This piece is the bearing and housing of a prosthetic wrist; z = 0 is the face on which it sits, over an anchor ring with a 28 mm bore, 17 mm deep, and it may reach 30 mm down. A steel journal of 21.92 mm turns in it from z = -3.2 to -17.2 under 1 kN and 50 N m, with a tail down to -21.6, and a 15 mm lift spring, 17.5 mm long with its top at -5.9, must stay in when the hook is out. On top it guides a 2 mm latch with its underside at 1.5, 43 mm over its wings, sliding 2.6 mm toward -x against springs 2.5 mm across at y = ±17.8 and ±21.5, the outer two behind stage pins 2.5 mm across and 6 mm long that the wings meet after 1.5 mm, under an index ring at 3.6 with 4.45 mm pilots at (12.4, -14.9) and (-14.8, 10.8), all within a 40 by 55 mm cap; 150 a year, in chalk and rain. Three M3 screws from the cap, at a radius of 17 mm and at 0, 120 and 240° from +x, and four M2.5 screws from the index ring, at (12.4, ±14.9) and (-14.8, ±10.8), pass through it into the anchor ring.

The moment decides the shape: it needs a long bore, so a boss hangs below a thin plate. In a 22 mm bore, the journal's 14 mm give a peak pressure of 6 × 50,000 / (22 × 14²) = 70 MPa. Milled 6061-T6 carries that, and 25 µm of hard anodising resists wear from grit.

The boss is 27.92 mm across, a close fit in the anchor ring, which backs its 3 mm wall. Its floor is 1.2 mm thick, with a 10 mm drain. A 14.6 mm recess in the floor squeezes the spring's end coil by 0.4 mm, so the spring stays when the hook comes out.

The plate is 39.8 by 54.8 mm and 3.6 mm thick. The latch's track is 2.2 mm deep, for 0.2 mm of play in height, and its walls end the travel both ways. Pockets 2.7 mm wide hold the springs and stage pins, with cross slots that give the springs flat seats and the pins flat stops. Two 4.5 mm seats locate the index ring's pilots.

The model, in CadQuery:

```python
"""Body plate."""

from math import cos, radians, sin
import cadquery as cq

BREAK = 0.3  # lead-in of bores and spigots
OVAL_W, OVAL_L, OVAL_END_R = 45, 60, 20
CAP_H = 8
CAP_SKIRT = 2.5
CAP_PLAY = 0.2
FACE_SCREW_R = 17
FACE_HOLE_D = 3.4
FACE_SCREW_ANGLES = (0, 120, 240)
LAMINATE_BORE = 28
BODY_T, BODY_BOSS_D, BODY_BORE, BODY_LEAD, BODY_LEAD_ANGLE, DRAIN_D = 3.6, LAMINATE_BORE - 0.08, 22, 0.5, 60, 10
TRACK_DEPTH, TRACK_PLAY, TRACK_R, ISLAND_X = 2.2, 0.15, 1.6, 13
RING_HOLE_D = 2.7
FRONT_RING_SCREW, REAR_RING_SCREW = (12.4, 14.9), (-14.8, 10.8)  # two of each clamp index ring and body plate to the anchor ring
CROWN_H = 4.7
PILOT_D = 4.5
LATCH_T, LATCH_REAR, LATCH_REAR_W, LATCH_SIDE_X, LATCH_BODY_W = 2, -14, 11, -2, 28
LATCH_SHOULDER = 12.4
LATCH_ARM_X = 13
WING_X = 6.7
WING_W = 2.5
STAGE, LATCH_TRAVEL = 1.5, 2.6
LOOP_IN = 5.4
LOOP_OUT = 10.3
SPRING_L = 12.5
SPRING_Y = 17.8
STAGE_L = 8.7
STAGE_Y = 21.5
STAGE_PIN_L = 6
SPRING_POCKET_W, SPRING_SEAT_W, SPRING_SEAT_L = 2.7, 4.4, 2.2
STAGE_PIN_X = WING_X - STAGE - STAGE_PIN_L
LATCH_Z = BODY_T - (TRACK_DEPTH + LATCH_T) / 2
FLANGE_GAP = 2.6
LIFT = CROWN_H
BEARING_L = 14
TAIL_L = 4.4
OVERTRAVEL = 0.3
INSERT_TOP = CAP_H + FLANGE_GAP
LAND_TOP = LATCH_Z - INSERT_TOP
BEARING_TOP = LAND_TOP - LIFT
INSERT_L = BEARING_L + TAIL_L - BEARING_TOP
LIFT_SPRING_D = 15
LIFT_RECESS = 1.5
FLOOR_T = 1.2
LIFT_GRIP = 0.4  # the recess closes the end coil by more than coils scatter, so that the spring stays in with the hook out
LIFT_RECESS_D = LIFT_SPRING_D - LIFT_GRIP
BORE_FLOOR = INSERT_TOP - INSERT_L - OVERTRAVEL
LIFT_SEAT = BORE_FLOOR - LIFT_RECESS
BODY_BOSS_L = FLOOR_T - LIFT_SEAT


def turned(x, y, angle):
    """A point turned counter-clockwise about the origin."""
    a = radians(angle)
    return x * cos(a) - y * sin(a), x * sin(a) + y * cos(a)


def mirrored(half):
    return [*half, *[(x, -y) for x, y in reversed(half)]]


def level(z):
    return cq.Workplane("XY", origin=(0, 0, z))


FACE_SCREWS = [turned(FACE_SCREW_R, 0, a) for a in FACE_SCREW_ANGLES]
RING_SCREWS = [(x, s * y) for x, y in (FRONT_RING_SCREW, REAR_RING_SCREW) for s in (-1, 1)]
PILOTS = [RING_SCREWS[0], RING_SCREWS[-1]]


def oval(grow=0):
    """The wrist's outline of four arcs, long in y and grown all round."""
    end_y, gap = OVAL_L / 2 - OVAL_END_R, OVAL_W / 2 - OVAL_END_R
    side_x = (end_y ** 2 - gap ** 2) / (2 * gap)
    reach = (OVAL_END_R + grow) / (side_x + gap)
    x, y = side_x * reach, end_y * (1 + reach)
    outline = cq.Workplane("XY").moveTo(x, -y)
    for s in (1, -1):
        outline = outline.threePointArc((s * (OVAL_W / 2 + grow), 0), (s * x, s * y))
        outline = outline.threePointArc((0, s * (OVAL_L / 2 + grow)), (-s * x, s * y))
    return outline.close()


def latch_side(back=0, play=0):
    """Corners of one side of the latch, from its rear to its arm; with its travel and play, those of its track."""
    half, behind = LATCH_BODY_W / 2 + play, WING_X - back - play
    return [(LATCH_REAR - back, LATCH_REAR_W / 2 + play), (LATCH_SIDE_X - back, half), (behind, half), (behind, STAGE_Y + play),
            (WING_X + WING_W, STAGE_Y + play), (WING_X + WING_W, LATCH_SHOULDER + play), (LATCH_ARM_X + play, LOOP_OUT + play)]


def latch_track():
    """The latch's track, open to the front round the island of a face screw; the wings stop the latch on its way out."""
    side = latch_side(LATCH_TRAVEL, TRACK_PLAY)
    track = (
        level(BODY_T)
        .polyline(mirrored([(OVAL_L / 2, LOOP_OUT + TRACK_PLAY), *side[::-1]]))
        .close()
        .extrude(-TRACK_DEPTH)
        .edges("|Z and (not >X)")
        .fillet(TRACK_R)
    )
    island = (
        level(BODY_T)
        .center(ISLAND_X + OVAL_W / 2, 0)
        .rect(OVAL_W, 2 * (LOOP_IN - TRACK_PLAY))
        .extrude(-TRACK_DEPTH)
        .edges("|Z")
        .fillet(TRACK_R)
    )
    return track.cut(island)


def spring_pockets():
    """Cross slots give the springs flat seats, and each stage pin a flat stop beside the tip of its wing."""
    seat, stage_seat, stop, half = WING_X - SPRING_L, STAGE_PIN_X - STAGE_L, STAGE_PIN_X + STAGE_PIN_L, SPRING_SEAT_L / 2
    pockets = level(BODY_T)
    for x, end, y in ((seat, WING_X + half, SPRING_Y), (stage_seat, stop, STAGE_Y)):
        pockets = (
            pockets.pushPoints(mirrored([((x + end) / 2, y)]))
            .rect(end - x, SPRING_POCKET_W)
            .extrude(-SPRING_POCKET_W)
        )
    pockets = pockets.edges("|Z and >X").fillet(half)
    for x, y in ((seat + half, SPRING_Y), (stage_seat + half, STAGE_Y), (stop - half, SPRING_Y)):
        pockets = (
            pockets.pushPoints(mirrored([(x, (y + STAGE_Y) / 2)]))
            .slot2D(STAGE_Y - y + SPRING_SEAT_W, SPRING_SEAT_L, 90)
            .extrude(-SPRING_POCKET_W)
        )
    return pockets


plate = (
    oval(-CAP_SKIRT - CAP_PLAY / 2)
    .extrude(BODY_T)
    .union(cq.Workplane("XY").circle(BODY_BOSS_D / 2).extrude(-BODY_BOSS_L))
    .faces("<Z")
    .edges()
    .chamfer(BREAK)
    .cut(latch_track())
    .cut(spring_pockets())
)
plate = (
    plate.copyWorkplane(level(BODY_T - TRACK_DEPTH))
    .pushPoints([(0, 0)])
    .cskHole(BODY_BORE, BODY_BORE + 2 * BODY_LEAD, BODY_LEAD_ANGLE, BODY_T - TRACK_DEPTH - BORE_FLOOR)
    .copyWorkplane(level(BORE_FLOOR))
    .pushPoints([(0, 0)])
    .cboreHole(DRAIN_D, LIFT_RECESS_D, LIFT_RECESS)
)
plate = (
    plate.copyWorkplane(level(BODY_T))
    .pushPoints(FACE_SCREWS)
    .hole(FACE_HOLE_D)
    .pushPoints(RING_SCREWS)
    .hole(RING_HOLE_D)
    .pushPoints(PILOTS)
    .cskHole(PILOT_D, PILOT_D + BREAK, 90)
)

result = plate
```
